- One part holds both ends of a belt drive: a frame-17 stepper above, and the fixed bearing block of a lead screw below. 150 a year.
- Datum: motor's axis on its flange plane; y up, z toward the belt.
- Motor: 42.3 mm square, pilot 22 mm, four M3 on 31 mm. It lies over the top plate of a stage.
- Screw's axis at y -48. Its block, 35 mm wide and 10 mm thick, hangs from y -34, centred at z 4.5, with screws at x ±14 and a 5 mm spigot between them.
- Top plate's end face: z 0, y -34 to -24, with M4 threads at x ±7, y -29. A notch in its top edge is 20.04 mm wide, with its floor at y -25.5.
- The screw's peak thrust is 200 N, either way along z.
- The belt needs about 1 mm of adjustment. The motor's pulley starts at z 11.25.

The screw must stay in line while the motor moves for belt tension. So the plate itself is fixed, and the motor slides on it in slots 1 mm longer than their holes.

It is milled from 6061-T6, 9.5 mm thick, which leaves 1.75 mm to the pulley. The foot is 35 mm wide like the bearing block; above a waist the plate widens to the motor's 42.3 mm.

A lip, 20 mm wide and 2 mm long, lies in the top plate's notch. It sets the plate sideways and in height, so the M4 screws needn't locate anything. A reamed hole in the foot does the same for the block's spigot.

Thrust tries to tip the plate about the top plate's upper edge. 200 N at a lever of 24 mm, held by screws 5 mm from that edge, pulls with 960 N, or 480 N on each M4.

The part in OpenSCAD (millimetres):

```openscad
/* X motor plate. */

$fn = 96;
eps = 0.01;

PITCH_4 = 0.7;
CLEAR_3 = 3.4;
CLEAR_4 = 4.5;
SINK_3 = 6;
SINK_4 = 8;
LEAD_IN = 0.4;
DOWEL_SLIP = 5.02;

GUIDE_OVERALL = 13;  // miniature size 12
MOTOR_SIDE = 42.3;  // NEMA 17
MOTOR_HOLES = 31;
MOTOR_PILOT = 22;

FOOT_Z = 141;
FOOT_T = 28;
COLUMN_Z = FOOT_Z + FOOT_T;
COLUMN_L = 430;
CAP_Z = COLUMN_Z + COLUMN_L;
CAP_T = 12;
Y_SEAT = CAP_Z + CAP_T + GUIDE_OVERALL;
SLIDE_T = 19;
DATUM_H = 1.5;
X_SEAT = Y_SEAT + SLIDE_T - DATUM_H + GUIDE_OVERALL;
X_AXIS_Z = 658;
BLOCK_T = 10;
BLOCK_FOOT = 14;
BLOCK_W = 35;
BLOCK_HOLES = 28;
BLOCK_SPIGOT_H = 2;  // it puts the screw in line with its rails
X_CENTRES = 48;
PLATE_T = 9.5;
PLATE_BEVEL = 3.5;
TOP_H = 27.5;
TOP_STEP = X_AXIS_Z + BLOCK_FOOT - X_SEAT;
X_PLATE_FOOT = X_CENTRES - BLOCK_FOOT;
X_PLATE_WAIST = [-15.5, -20.5];
X_PLATE_SCREWS = 14;
X_PLATE_SLOT = 1;
X_PLATE_SCREW_Z = (TOP_STEP + TOP_H) / 2;
X_PLATE_LIP = [20, 3, 2];
X_PLATE_LIP_Y = X_SEAT + TOP_H - DATUM_H - X_AXIS_Z - X_CENTRES;
X_PLATE_SCREW_Y = X_SEAT + X_PLATE_SCREW_Z - X_AXIS_Z - X_CENTRES;
PILOT_D = MOTOR_PILOT + 0.1;
MOTOR_SINK = 3.5;
SCREW_SINK = 4.5;
TAP_DEPTH = 6;
SPIGOT_DEPTH = BLOCK_SPIGOT_H + 0.5;

module slot(d) {
    hull()
        for (y = [-1, 1] * X_PLATE_SLOT / 2)
            translate([0, y]) circle(d = d);
}

module corners() {
    for (x = [-1, 1] * MOTOR_HOLES / 2, y = [-1, 1] * MOTOR_HOLES / 2)
        translate([x, y]) children();
}

module outline() {
    half = MOTOR_SIDE / 2;
    c = PLATE_BEVEL;
    side = [
        [BLOCK_W / 2, -X_PLATE_FOOT],
        [BLOCK_W / 2, X_PLATE_WAIST[1]],
        [half, X_PLATE_WAIST[0]],
        [half, half - c],
        [half - c, half]
    ];
    offset(r = -6) offset(delta = 6)
        polygon(concat(side, [for (i = [len(side) - 1 : -1 : 0]) [-side[i][0], side[i][1]]]));
}

// the motor slides in slots to tension the belt
module plan() {
    difference() {
        outline();
        slot(PILOT_D);
        corners() slot(CLEAR_3);
    }
}

module screw_hole() {
    translate([0, 0, -eps])
        cylinder(d = CLEAR_4, h = PLATE_T + 2 * eps);
    translate([0, 0, PLATE_T - SCREW_SINK])
        cylinder(d = SINK_4, h = SCREW_SINK + eps);
}

module block_tap() {
    translate([0, 0, -eps]) {
        cylinder(d = 4, h = TAP_DEPTH + eps);
        cylinder(d = 4 - PITCH_4, h = TAP_DEPTH + 2 * PITCH_4 + eps);
    }
}

module spigot_hole() {
    translate([0, 0, -eps]) {
        cylinder(d = DOWEL_SLIP, h = SPIGOT_DEPTH + eps);
        cylinder(d = DOWEL_SLIP - 0.2, h = SPIGOT_DEPTH + 0.5 + eps);
        cylinder(r1 = DOWEL_SLIP / 2 + LEAD_IN + eps, r2 = DOWEL_SLIP / 2, h = LEAD_IN + eps);
    }
}

difference() {
    union() {
        linear_extrude(PLATE_T) plan();
        translate([-X_PLATE_LIP[0] / 2, X_PLATE_LIP_Y, -X_PLATE_LIP[2]])
            cube([X_PLATE_LIP[0], X_PLATE_LIP[1], X_PLATE_LIP[2] + eps]);
    }

    translate([0, 0, PLATE_T - MOTOR_SINK])
        linear_extrude(MOTOR_SINK + eps)
            corners() slot(SINK_3);

    for (x = [-1, 1] * X_PLATE_SCREWS / 2)
        translate([x, X_PLATE_SCREW_Y, 0]) screw_hole();

    translate([0, -X_PLATE_FOOT, PLATE_T - BLOCK_T / 2]) {
        for (x = [-1, 1] * BLOCK_HOLES / 2)
            translate([x, 0, 0]) rotate([-90, 0, 0]) block_tap();
        rotate([-90, 0, 0]) spigot_hole();
    }
}
```
